When a spraying drone's arms are folded for the road, each arm tube needs something to rest in. Design that support; four per aircraft, 4,000 a year.

Datum is the middle of its mounting place on the upright outer face of a frame beam. The beam has M4 threads at ±16.5 mm along and ±23 mm in height. The tube, 50 mm in diameter, crosses 144 mm out and 118 mm up. It runs along the beam but slopes by 14°. It arrives from outside, on a path that drops inward by about 14°. On the other two arms the tube lies 118 mm below, as a mirror image.

A rubber liner, 10 mm wide and 60 mm across its back, is glued in and holds the tube. On a rough road the arm pushes with up to 150 N. Sun, pesticide and washing.

The tube lies far from the beam, so this is a bracket with a fork at its end. Glass-filled nylon, injection-moulded, gives the depth it needs at little weight.

The fork's seat has a radius of 30 mm for the liner, with 10 mm of wall round it. It opens outward and 14° upward, along the tube's path, and its fingers reach 16 mm past the centre to back the liner's lips.

The body is 20 mm thick outside but hollowed from both sides into cells, which leaves a 3 mm web in the middle and ribs round it. The mould parts along that web.

The foot is 44 x 60 mm and 4 mm thick, with four screws; a slide forms its face and holes. With 150 N acting up or down, 145 mm out, the two rows, 46 mm apart, take about 470 N each.

Both sides are alike, so the same piece turned over serves the lower tubes.

CAD program (CadQuery, mm):

```python
"""Cradle."""

import math
import cadquery as cq

CLEAR = {2.5: 2.9, 3: 3.4, 4: 4.5, 5: 5.5, 6: 6.6, 10: 10.5}  # ISO 273 medium; M10 is close
ARM_Z = 510
BEAM_W = 40
FRAME_X = 142
CRADLE_Y, CRADLE_T, CRADLE_RIB, CRADLE_CELL = 133, 20, 3, 24
FORK_TILT, FORK_FINGER = 14, 16  # the fork opens along the tube's way
FORK_R, FORK_WALL, LINER_T, LINER_W = 30, 10, 3.5, 10
CRADLE_FOOT, CRADLE_SCREWS = (44, 60, 4), (33, 46)
HINGE_R, HINGE_OFF, FOLD_ROLL, FOLD_ANGLE = 395, 36, 20, 135
TUBE_D = 50


def sin(degrees):
    return math.sin(math.radians(degrees))


def cos(degrees):
    return math.cos(math.radians(degrees))


def tan(degrees):
    return math.tan(math.radians(degrees))


def fold_plane(heading, roll):
    """At a hinge: x along the arm, y toward the side it folds to, z along the pin."""
    return cq.Location((0, 0, ARM_Z), (0, 0, 1), heading) * cq.Location((HINGE_R, 0, 0), (1, 0, 0), roll)


def fork_centre():
    """Where the folded tube crosses its cradle, from the middle of the cradle's foot; it beds on the back of the liner."""
    folded = cq.Plane(
        fold_plane(-45, FOLD_ROLL)
        * cq.Location((0, HINGE_OFF, 0), (0, 0, 1), FOLD_ANGLE)
        * cq.Location((0, -HINGE_OFF, 0))
    )
    at = folded.origin + folded.xDir * ((CRADLE_Y - folded.origin.y) / folded.xDir.y)
    return at.x - FRAME_X - BEAM_W + FORK_R - LINER_T - TUBE_D / 2 - 0.3, at.z - ARM_Z


# The cradle is drawn lying on its side, and stood up at the end
FORK = cq.Plane(origin=(*fork_centre(), 0), xDir=(cos(FORK_TILT), sin(FORK_TILT), 0), normal=(0, 0, 1))


def fork_gap(more, height=0):
    r = FORK_R + more
    return (
        cq.Workplane(FORK)
        .workplane(offset=height)
        .moveTo(60, r)
        .lineTo(-0.5, r)
        .tangentArcPoint((-r, 0.5), relative=False)
        .lineTo(-r, -0.5)
        .tangentArcPoint((-0.5, -r), relative=False)
        .lineTo(60, -r)
        .close()
        .val()
    )


def tapered(face, height):
    """A prism on a flat face, up or down, that narrows by 1 degree."""
    base = face.outerWire()
    end = base.offset2D(-abs(height) * tan(1), "intersection")[0].moved(cq.Location((0, 0, height)))
    return cq.Solid.makeLoft([base, end])


half, outer = CRADLE_T / 2, FORK_R + FORK_WALL
fork = [
    (p.x, p.y)
    for p in (
        FORK.toWorldCoords(q)
        for q in ((-16, -outer), (FORK_FINGER, -outer), (FORK_FINGER, outer), (-30, outer))
    )
]
edge = [(1, -27), (14, -27), *fork, (1, 22)]
rise = cq.Vector(*fork[3]) - cq.Vector(1, 22)

profile = cq.Sketch().polygon([*edge, edge[0]])
for corner, radius in zip(fork, (6, 2, 2, 22)):
    profile = profile.reset().vertices(cq.selectors.NearestToPointSelector(corner)).fillet(radius)

cells = (
    cq.Sketch()
    .face(cq.Workplane("XY").polyline(edge).close().offset2D(-CRADLE_RIB, "intersection").val())
    .face(fork_gap(3.5), mode="s")
    .push([(0, -3)])
    .rect(360, CRADLE_RIB, angle=math.degrees(math.atan2(rise.y, rise.x)) - 4, mode="s")
    .reset()
    .push([(x, 0) for x in range(2, 100, CRADLE_CELL)])
    .rect(CRADLE_RIB, 400, mode="s")
    .reset()
)

foot = (
    cq.Workplane("XY")
    .moveTo((CRADLE_FOOT[2] + 0.15) / 2, 0)
    .rect(CRADLE_FOOT[2] + 0.15, CRADLE_FOOT[1])
    .workplane(offset=CRADLE_FOOT[0] / 2)
    .moveTo((CRADLE_FOOT[2] - 0.05) / 2, 0)
    .rect(CRADLE_FOOT[2] - 0.05, CRADLE_FOOT[1] - 1)
    .loft(ruled=True)
)

# One side of the cradle
cradle = cq.Workplane(obj=tapered(profile.reset().faces().val(), half)).union(foot)
for cell in cells.faces().vals():
    if cell.Area() > 60:
        pocket = tapered(cell, -(half - CRADLE_RIB / 2))
        cradle = cradle.cut(cq.Workplane(obj=pocket.moved(cq.Location((0, 0, half)))))
gap = cq.Solid.makeLoft(
    [fork_gap(more, y) for more, y in ((0, 0), (0.1, LINER_W / 2), (1.5, half + 1))], True
)
cradle = cradle.cut(cq.Workplane(obj=gap))

# Both sides, stood up, with the screw holes
screws = (
    cq.Workplane("YZ")
    .rarray(*CRADLE_SCREWS, 2, 2)
    .circle(CLEAR[4] / 2)
    .extrude(CRADLE_FOOT[2] + 1)
)
cradle = cradle.mirror("XY", union=True).rotate((0, 0, 0), (1, 0, 0), 90).cut(screws)

result = cradle
```
